First-stage wheel in the gearbox of a petrol helicopter drone.

- It meshes with a hardened 17-tooth spur pinion, module 1.25, 20° pressure angle, 10.8 mm wide, at 37.5 mm centre distance.
- It sits on a shaft seat 14.024 mm in diameter and 10 mm long, against an 18 mm shoulder. The shaft has a 4 mm wide key, 8 mm long, whose top stands 8.7 mm from the axis.
- The pinion brings 4.9 N m at 11,000 rpm.
- The housing leaves a radius of 29.6 mm round the axis. Its floor is 1 mm below the seat, and another gear passes 5 mm above it.
- The teeth dip in oil.
- The shop can harden gears but can't grind teeth.
- Mass matters, as it flies.
- Five a year.

Centre distance and module fix 43 teeth: 37.5 × 2 / 1.25 - 17. The tip circle is 56.25 mm, which clears the housing by 1.5 mm.

Tooth force is 4.9 N m / 10.6 mm = 460 N. On a 10 mm face the root sees about 460 / (10 × 1.25 × 0.4) = 92 MPa, so surface wear matters more than breakage. That calls for 16MnCr5, hobbed and case-hardened. Without grinding, distortion stays in the teeth, so the case is kept shallow, a fifth of the module, and the flanks are polished.

The bore is ground to 14 mm and pressed onto the 14.024 mm seat. The key only backs the fit up; its keyway reaches 9.2 mm and has 0.6 mm corner radii, since sharp corners crack in hardening. A stock key, its edges broken by only about 0.2 mm, keeps its full width up to 8.5 mm from the axis. In a keyway to 8.9 mm it would foul the radii by 0.03 mm a side; here they begin at 8.6 mm, and the key goes in as bought. The hub keeps 3.3 mm over the keyway.

Both faces are sunk by 3.3 mm between 25 and 43 mm diameter. The web left is 3.4 mm thick, and the rim under the teeth 3.8 mm.

The part in CadQuery (millimetres):

```python
"""Lay gear."""

import math
import cadquery as cq

STAGE_1 = (1.25, 17, 43)
LAY_GEAR_WIDTH = 10
BACKLASH = 0.08
KEY = 4
LAY_KEYWAY = 9.2  # from the axis; its corner radii begin above the stock key's full width


def polar(r, angle):
    return (r * math.cos(math.radians(angle)), r * math.sin(math.radians(angle)))


def tooth_half_angle(module, teeth, r, backlash):
    """Half the angle, in radians, that a 20 degree involute tooth takes at radius r."""
    base = module * teeth / 2 * math.cos(math.radians(20))
    involute = lambda angle: math.tan(angle) - angle
    return (math.pi / 2 - backlash / module) / teeth + involute(math.radians(20)) - involute(math.acos(min(base / r, 1)))


def spur_teeth(module, teeth, sketch):
    """A spur gear's outline with one tooth on +x."""
    tip, root = module * (teeth / 2 + 1), module * (teeth / 2 - 1.25)
    radii = [root + module * (0.35 + 1.9 * k / 5) for k in range(6)]
    flank = [(r, math.degrees(tooth_half_angle(module, teeth, r, BACKLASH))) for r in radii]
    foot = min(flank[0][1] + math.degrees(0.3 * module / root), 170 / teeth)
    sketch = sketch.moveTo(*polar(root, -foot))
    for k in range(teeth):
        middle = 360 * k / teeth
        rising = [polar(r, middle - half) for r, half in flank]
        falling = [polar(r, middle + half) for r, half in reversed(flank)]
        sketch = (
            sketch.radiusArc(rising[0], 0.38 * module)
            .spline(rising[1:], includeCurrent=True)
            .threePointArc(polar(tip, middle), falling[0])
            .spline(falling[1:], includeCurrent=True)
            .radiusArc(polar(root, middle + foot), 0.38 * module)
            .threePointArc(polar(root, middle + 180 / teeth), polar(root, middle + 360 / teeth - foot))
        )
    return sketch.close()


def cut_teeth(blank, module, teeth, width):
    """Hobs the blank over its width."""
    around = cq.Workplane("XY").circle(module * teeth)
    return blank.cut(spur_teeth(module, teeth, around).extrude(width), clean=False)


def tip_circle(module, teeth):
    return module * (teeth + 2)


KEYWAY_CORNER = 0.6


def keyway(reach, length):
    """In a hardened hub, on +x."""
    return (
        cq.Workplane("XY")
        .box(reach, KEY, length, centered=(False, True, False))
        .edges("|Z and >X")
        .fillet(KEYWAY_CORNER)
    )


BORE = 14
EDGE = 0.3
WEB_CORNER = 1
LAY_WEB = (25, 43, 3.3)


def sink_web(body, inner, outer, deep, width):
    ring = (
        cq.Workplane("XY")
        .circle(outer / 2)
        .circle(inner / 2)
        .extrude(deep, both=True)
        .edges("%CIRCLE and (>Z or <Z)")
        .fillet(WEB_CORNER)
    )
    for face in (0, width):
        body = body.cut(ring.translate((0, 0, face)))
    return body


piece = (
    cq.Workplane("XY")
    .circle(tip_circle(STAGE_1[0], STAGE_1[2]) / 2)
    .circle(BORE / 2)
    .extrude(LAY_GEAR_WIDTH)
    .faces("<Z or >Z")
    .edges()
    .chamfer(EDGE)
)
piece = cut_teeth(piece, STAGE_1[0], STAGE_1[2], LAY_GEAR_WIDTH)
piece = piece.cut(keyway(LAY_KEYWAY, LAY_GEAR_WIDTH))
piece = sink_web(piece, *LAY_WEB, LAY_GEAR_WIDTH)

result = piece
```
